- Job: closes the top of a welded robot hull round two openings and gives both covers a flat seat.
- Datum: x from the middle, y forward of the rear axle, z above ground.
- Hull side walls: inner faces at x ±169.
- Rear cover seat at z 396, y −34 to 179; front cover seat at z 351, y 188 to 509.
- Rear opening must pass a tray 264 × 154, centred at y 75.
- Front opening must pass two lift actuators, put in from above on a slant and swinging in use: x ±26 to ±94, y 250 to 440.
- Cover screws, M5. Rear: x ±154 at y −10, 72, 154; x ±52 at y −25, 170. Front: x ±154 at y 215, 340, 470; x ±30 at y 198; x ±52 at y 470.
- Three M20 panel sockets face forward at x 0 and ±125, z 373.
- Behind: a wall at y −38 to −35 between x ±122.5; shoulder brackets outside it, from y −51 back.
- Nose opening: keep x ±157 clear ahead of y 488.
- Load: gasket pressure and plug pull. Outdoors.
- 25 a year.

The two seats differ by 45 mm in height, and the sockets need a wall between them. One sheet folded twice gives all three, and saves two long welds across the hull. I take 3 mm 5052, which folds at a 3 mm inside radius and welds to the sides all round.

The rear opening is 288 × 176, so the tray passes with 8 mm to spare at its tightest edge. The front one is 288 × 252, and the actuators pass with 20 mm to spare at its front edge. Both have 8 mm corner radii. The rims left over are wide enough for gasket and screws.

Twenty 6.4 mm holes take pressed-in M5 nuts, since 3 mm of soft sheet holds too little thread. The sockets get 20.3 mm holes in the step.

At the rear the middle is cut back to the wall, and two tongues run on to y −50, just short of the shoulder brackets. At the front, strips 12 mm wide remain beside the nose opening. Powder coating follows the welding.

The model, in CadQuery:

```python
"""Top frame. Welded in all round: the seat of both covers' gaskets, and the wall for the deck sockets."""

import cadquery as cq

SIDES = (-1, 1)


def both(*points):
    """Each point and its image on the other side."""
    return [(s * p[0], *p[1:]) for p in points for s in SIDES]


CLINCH = {4: (5.4, 7.9, 2), 5: (6.4, 8.7, 2), 6: (8.7, 11, 4)}  # hole, body, height
HULL_X, HULL_T, DECK_T = 173, 4, 3
INNER_X = HULL_X - HULL_T
BRIDGE_Y = -35
BAY_Y = 185
SEAM_Y = 480
KINK_Y = 510
DECK_Z = 355
BAY_Z = 400
LID_T = 2
GASKET_GAP = 2
COVER_SEAT = LID_T + GASKET_GAP
LEDGE_L = 314
OPENING_X, BAY_OPENING, DECK_OPENING = 144, (-16, 160), (208, 460)
BAY_SCREWS = both((154, -10), (154, 72), (154, 154), (52, -25), (52, 170))
DECK_SCREWS = both((154, 215), (154, 340), (154, 470), (30, 198), (52, 470))
DECK_SOCKETS, SOCKET_Z = (-125, 0, 125), 373
SHOULDER = (-72, 422)
BRACKET_X = 123.5
BRACKET_W = 42
BRACKET_GAP = 1


def pad(z0, z1, x0, x1, y0, y1, r):
    """A rectangle with round corners, extruded."""
    return (
        cq.Workplane("XY", origin=((x0 + x1) / 2, (y0 + y1) / 2, z0))
        .rect(x1 - x0, y1 - y0)
        .extrude(z1 - z0)
        .edges("|Z")
        .fillet(r)
    )


def bend(y, z):
    """Selects the edge along x at (y, z)."""
    return cq.selectors.NearestToPointSelector((0, y, z))


CORNER_Y = SHOULDER[0] + BRACKET_W / 2 + BRACKET_GAP

low, high = DECK_Z - COVER_SEAT, BAY_Z - COVER_SEAT

# the folded sheet; each bend's inside radius is the sheet's thickness
frame = (
    cq.Workplane("YZ")
    .polyline([
        (KINK_Y - 1, low),
        (BAY_Y, low),
        (BAY_Y, high),
        (CORNER_Y, high),
        (CORNER_Y, high - DECK_T),
        (BAY_Y - DECK_T, high - DECK_T),
        (BAY_Y - DECK_T, low - DECK_T),
        (KINK_Y - 1, low - DECK_T),
    ])
    .close()
    .extrude(INNER_X, both=True)
    .edges("|X")
    .edges(bend(BAY_Y, low) + bend(BAY_Y - DECK_T, high - DECK_T))
    .fillet(DECK_T)
    .edges("|X")
    .edges(bend(BAY_Y - DECK_T, low - DECK_T) + bend(BAY_Y, high))
    .fillet(2 * DECK_T)
)

# clearance for the brackets' bridge, and for the ledge
frame = frame.cut(
    cq.Workplane("XY", origin=(0, CORNER_Y, high - DECK_T))
    .box(2 * (BRACKET_X - BRACKET_GAP), BRIDGE_Y - DECK_T - CORNER_Y, DECK_T, centered=(True, False, False))
)
frame = frame.cut(pad(low - DECK_T, low, -LEDGE_L / 2, LEDGE_L / 2, SEAM_Y + 8, KINK_Y + 10, 5))

# openings and their cover screws
for z, opening, screws in ((high, BAY_OPENING, BAY_SCREWS), (low, DECK_OPENING, DECK_SCREWS)):
    frame = frame.cut(pad(z - DECK_T, z, -OPENING_X, OPENING_X, *opening, 8))
    frame = frame.cut(
        cq.Workplane("XY", origin=(0, 0, z - DECK_T))
        .pushPoints(screws)
        .circle(CLINCH[5][0] / 2)
        .extrude(DECK_T)
    )

# deck sockets
frame = frame.cut(
    cq.Workplane("XZ", origin=(0, BAY_Y, 0))
    .pushPoints([(x, SOCKET_Z) for x in DECK_SOCKETS])
    .circle(20.3 / 2)
    .extrude(DECK_T)
)

result = frame
```
